Chassis of a 250 A plug-in drawer, 25 kg complete; 1200 a year. x from the frame's left, y back from its posts' faces, z from the shelf.

- Guides: x 55.6 and 574.4. Wheel axles, 6 mm: y 345, z 17.5. Front glides: x 82 and 548, 48 wide, 6 high, back edge y 36.
- Posts, x 0-40 and from 590, stop it home. It must stop again 230 out, until lifted.
- Rear plugs at y 375: z 100, x 220 and 490, screws 276 and 146 apart; control plug 76 x 20, x 490, z 38.
- Earth bar, 5 thick: x 388, from y 383. Its M8 contact: z 37.
- Breaker cradle: x 192 and 282, y 193. Lock bracket: (215, 105), (250, 85).
- Through the floor: bolt 16 x 3 (237, 62.3), latch (198.3, 135), the peg of the latch's spring (198.3, 8), feeler (151.5, 75).
- Door: 5 mm pin at x 12, y -15; its yoke is 133 wide inside, middle z 100. Its lock cam enters the right wall at z 100. It opens 105 degrees, and the hinge needs 5 to spare; its seal is slit for the hinge's ears.
- Cross member: welded between the tops of the walls, y 18 to 54, z 180. It keeps the door's weight from spreading them.
- Wiring: tied to floor and walls. Its 4.2 mm earth screw enters the left wall at y 130, z 88.

Cooling air crosses sideways.

The tray is chassis, guide and end stop in one, so it is a single sheet of 2 mm galvanised steel, punched flat and folded to a box 518 mm wide. That leaves 0.4 mm to the guide on each side.

- Flanges at the front meet both posts when the drawer is home. The left one also forms the two hinge ears; their holes are reamed in line after folding, as one pin passes both.
- Two bridges, pressed 4 mm down from the floor at 266 mm, meet the backs of the glides after 230 mm. Lifting the front clears them, so no loose stop is needed.
- The back reaches up to z 150 and has windows for the plugs. Its top flange is notched 20 mm wide round the earth bar.
- A drawn collar gives the M8 earth screw 3.3 mm of thread.
- Slots of 60 x 5 mm in both walls let air through.
- A lip under the front edge covers the 6 mm gap over the shelf.

CAD program (FreeCAD, mm):

```python
"""Short tray."""

import FreeCAD as App
import Part
from FreeCAD import Vector
from math import cos, radians, sin, tan

T = 2
THIN = 1.5
RELIEF = 5
TAP_COLLAR = 1.3
CLEAR = 6
SMALL_PILOT = 3.3
CORNER_THREAD = 8
FLANGE = 40
GRID = 25
DIVIDER_X = 590
FACE = -25
DOOR_EDGE = 4
PIVOT = (12, -15)
HINGE_PIN = 5
HINGE_EAR = 7.2
YOKE_PLAY = 0.5
CAM_Y = 8
CAM_SLOT = (5, 56)
FRONT_SWING = 105
STAY_SPARE = 5
PE_X = 388
DROP_X = 220
BAY_X = (FLANGE + THIN, DIVIDER_X - THIN)
BAY_MID = sum(BAY_X) / 2
GLIDE_Y = 22
GLIDE = (48, 28)
AIR_SLOT = (60, 5)
INLET_Z = (48, 108, 12)
PLUG_Z = 100
OUT_X = 490
CONTROL_Z = 38
CONTROL_PLUG = (76, 20)
CONTROL_FLOAT = 1.2
DRAWER_DOOR_X = (DOOR_EDGE, 596)
SHAFT_X = 237
TRAY_X, TRAY_Z, TRAY_BACK, TRAY_REAR_TOP = (56, 574), 6, 375, 150
DECK = TRAY_Z + T
WHEEL_D = 32
WHEEL_Y = 345
WHEEL_Z = THIN + WHEEL_D / 2
TRAVEL, BRIDGE, BRIDGE_X = 230, (24, 8, 4), 93  # until two bridges under the tray meet the glides
BRACKET_Y = 64
BRACKET_SCREWS = [(215, 105), (250, 85)]
CRADLE_SCREW = (45, 22)
WHEEL_TAIL = 6
BOLT_W = 16
BOLT_T = 3
FLAG_PIVOT = (110, 22)
FEELER = 35
LATCH_TOOTH = 135
LATCH_SPRING_Y = 8
TOOTH_W = 10
LINK_T = 5
IN_SCREW = 138
OUT_SCREW = 73
EARTH_SPRING_AT = (PE_X, 37)
TIE_X, TIE_Y, PLUG_TIE, WALL_TIES = (125, 235, 350, 470), 165, (505, 250), [(60, 44), (250, 135)]
TRAY_EARTH = (130, 88)
TRAY_LIP = (12, -3)
TRAY_FLANGE_Z = 40
PITCH, WALL, HINGE = 200, 180, 132
LOCKS = (100,)
FLAG_X = 151.5
LATCH_X = 198.3
BASE_Y = 215
BOTH = (-1, 1)


def outline(*corners):
    """A face through corners (u, v) or (u, v, radius)."""
    points, ends, edges = [Vector(c[0], c[1], 0) for c in corners], [], []
    for k, corner in enumerate(corners):
        here, r = points[k], corner[2] if len(corner) > 2 else 0
        back = (points[k - 1] - here).normalize()
        on = (points[(k + 1) % len(points)] - here).normalize()
        half = back.getAngle(on) / 2
        reach = r / tan(half)
        crown = here + (back + on).normalize() * (r / sin(half) - r) if r else None
        ends.append((here + back * reach, crown, here + on * reach))
    for (start, crown, end), following in zip(ends, ends[1:] + ends[:1]):
        if crown:
            edges.append(Part.Arc(start, crown, end).toShape())
        edges.append(Part.LineSegment(end, following[0]).toShape())
    return Part.Face(Part.Wire(edges))


def folded(path, t, side=1):
    """The section of a strip of thickness t bent along a path; the metal lies to its left (1) or its right (-1)."""
    points = [Vector(p[0], p[1], 0) for p in path]
    ways = [(b - a).normalize() for a, b in zip(points, points[1:])]
    left, right = [], []
    for point, before, after in zip(points, ways[:1] + ways, ways + ways[-1:]):
        mitre = Vector(0, 0, 1).cross(before + after) * (1 / (1 + before.dot(after)))
        turn = round(before.cross(after).z, 6)
        for edge, sign in ((left, 1), (right, -1)):
            at = point + mitre * (t * (side + sign) / 2)
            edge.append((at.x, at.y, 0 if not turn else t if turn * sign > 0 else 2 * t))
    return outline(*right, *left[::-1])


def rect(u0, u1, v0, v1, r=0):
    return outline((u0, v0, r), (u1, v0, r), (u1, v1, r), (u0, v1, r))


def rects(w, h, points=((0, 0),), r=0):
    face = rect(-w / 2, w / 2, -h / 2, h / 2, r)
    return [face.translated(Vector(u, v, 0)) for u, v in points]


def discs(d, points=((0, 0),)):
    return [Part.Face(Part.Wire(Part.makeCircle(d / 2, Vector(u, v, 0)))) for u, v in points]


def on_x(x, depth, *faces):
    """Solids from faces drawn in (y, z), on the plane at x, extruded along x."""
    place = App.Placement(Vector(x, 0, 0), App.Rotation(Vector(1, 1, 1), 120)).toMatrix()
    return [f.transformed(place).extrude(Vector(depth, 0, 0)) for f in faces]


def on_y(y, depth, *faces):
    """Solids from faces drawn in (x, z), on the plane at y, extruded along y."""
    place = App.Placement(Vector(0, y, 0), App.Rotation(Vector(1, 0, 0), 90)).toMatrix()
    return [f.transformed(place).extrude(Vector(0, depth, 0)) for f in faces]


def on_z(z, depth, *faces):
    """Solids from faces drawn in (x, y), on the plane at z, extruded along z."""
    return [f.translated(Vector(0, 0, z)).extrude(Vector(0, 0, depth)) for f in faces]


def row(first, last, pitch):
    return [first + k * pitch for k in range(int((last - first) / pitch + 1e-6) + 1)]


def pair(u, v, half):
    return [(u - half, v), (u + half, v)]


def snap_windows(body, points, play):
    """Cut-outs for a unit that snaps into a sheet."""
    return rects(body[0] + play, body[1] + play, points)


def hinge_ears(span):
    """The fixed half of a concealed hinge: two ears, whose slanted backs clear the open door. From the door's face to the post they fill their slits in its seal"""
    (x, y), r, slant = PIVOT, HINGE_EAR, radians(FRONT_SWING + STAY_SPARE - 90)
    heel, toe = [(x + (sin(slant) * (v - y) + FACE + 2 * T - y + relief) / cos(slant), v) for v, relief in ((-YOKE_PLAY, 0), (y - r, 1))]
    root = x + 7
    ear = outline((root, -2 * T), (root - RELIEF, -2 * T), (root - RELIEF, -YOKE_PLAY), heel, (*toe, r), (x + 10, y - r, r), (FLANGE, -6), (FLANGE, -2 * T))
    strip = folded([(-RELIEF, -span / 2), (0, -span / 2), (0, span / 2), (-RELIEF, span / 2)], T)
    ears = on_x(root, FLANGE - root, strip)
    for s in BOTH:
        ears += on_z(s * (span - T) / 2 - T / 2, T, ear)
    pin = on_z(-span, 2 * span, *discs(HINGE_PIN, [PIVOT]))
    return ears[0].fuse(ears[1:]).cut(pin).removeSplitter()


def bolt_y():
    return BRACKET_Y - 0.2 - BOLT_T / 2


def cradle_screws():
    return pair(SHAFT_X, BASE_Y - CRADLE_SCREW[1], CRADLE_SCREW[0])


def bridges(z):
    """The tray's two stops, pressed down from a level."""
    half, high = BRIDGE[0] / 2 + (TRAY_Z + T / 2 - z) * tan(radians(45 / 2)), BRIDGE[2]
    section = outline((-half, z), (high - half, z - high), (half - high, z - high), (half, z))
    return on_y(GLIDE_Y + GLIDE[1] / 2 + TRAVEL, BRIDGE[1], *[section.translated(Vector(x, 0, 0)) for x in (BRIDGE_X, 2 * BAY_MID - BRIDGE_X)])


(left, right), middle, bend = TRAY_X, PITCH / 2, 2 * T
metal, holes = [], []

metal += on_y(T, TRAY_BACK - bend - T, folded([(left, WALL), (left, TRAY_Z), (right, TRAY_Z), (right, WALL)], T))
metal += on_x(left + bend, right - left - 2 * bend, folded([(TRAY_BACK - 10, TRAY_Z), (TRAY_BACK, TRAY_Z), (TRAY_BACK, TRAY_REAR_TOP), (TRAY_BACK + 12, TRAY_REAR_TOP)], T))
# Front flanges: they stop the drawer on the posts, and the left one carries the door's hinge
metal += on_z(middle - HINGE / 2 + bend, HINGE - 2 * bend, folded([(FLANGE, 0), (left, 0), (left, 10)], T, -1))
metal.append(hinge_ears(HINGE).translated(Vector(0, 0, middle)))
metal += on_z(TRAY_FLANGE_Z, WALL - TRAY_FLANGE_Z, folded([(right, 10), (right, 0), (DRAWER_DOOR_X[1] + 2, 0)], T, -1))
metal += on_x(left + TRAY_LIP[0], right - left - 2 * TRAY_LIP[0], folded([(10, TRAY_Z), (0, TRAY_Z), (0, TRAY_LIP[1])], T, -1))  # closes the gap over the shelf
holes += on_x(right, -T, *rects(*CAM_SLOT, [(CAM_Y + CAM_SLOT[0] / 2, z - 5) for z in LOCKS]))
holes += on_x(left, right - left, *discs(WHEEL_TAIL, [(WHEEL_Y, WHEEL_Z)]))
holes += on_x(left, T, *rects(*AIR_SLOT, [(y, z) for y in (90, 170, 250) for z in row(77, WALL - 15, 22)]), *discs(SMALL_PILOT, [TRAY_EARTH]))
holes += on_x(right, -T, *rects(*AIR_SLOT, [(y, z) for y in (200, 280) for z in row(*INLET_Z)]))
for x, (y, z) in zip((left, right - T), WALL_TIES):  # bridges for cable ties
    holes += on_x(x, T, *rects(5, 2.5, [(y, z + s * 5) for s in BOTH]))
holes += on_z(TRAY_Z, T, *rects(5, 2.5, [(x, TIE_Y + s * 5) for x in TIE_X for s in BOTH]), *rects(2.5, 5, pair(*PLUG_TIE, 5)))
holes += on_y(TRAY_BACK, -T, *rects(2 * IN_SCREW - 20, 60, [(DROP_X, PLUG_Z)], 3), *rects(2 * OUT_SCREW - 16, 60, [(OUT_X, PLUG_Z)], 3), *snap_windows(CONTROL_PLUG, [(OUT_X, CONTROL_Z)], CONTROL_FLOAT))
holes += on_y(TRAY_BACK, -T, *discs(SMALL_PILOT, pair(DROP_X, PLUG_Z, IN_SCREW) + pair(OUT_X, PLUG_Z, OUT_SCREW)))
metal += on_y(TRAY_BACK, -T - TAP_COLLAR, *discs(CORNER_THREAD + T, [EARTH_SPRING_AT]))
holes += on_y(TRAY_BACK, -T - TAP_COLLAR, *discs(CORNER_THREAD, [EARTH_SPRING_AT]))
holes += on_z(TRAY_REAR_TOP - RELIEF, 2 * RELIEF, *rects(4 * LINK_T, 2 * GRID, [(PE_X, TRAY_BACK)]))  # passes the earth bar
holes += on_z(TRAY_Z, T, *discs(CLEAR, BRACKET_SCREWS + cradle_screws()), *rects(BOLT_W + 0.6, BOLT_T + 0.6, [(SHAFT_X, bolt_y())]), *rects(5, 18, [(FLAG_X, FLAG_PIVOT[0] - FEELER + 1)]))
holes += on_z(TRAY_Z, T, *rects(5, TOOTH_W + 7, [(LATCH_X, LATCH_TOOTH + 0.5)]), *rects(4.5, 6, [(LATCH_X, LATCH_SPRING_Y + 1)]))
metal += bridges(TRAY_Z)
holes += bridges(DECK)

box = metal[0].fuse(metal[1:]).removeSplitter()
result = box.cut(holes).removeSplitter()
Part.show(result)
```
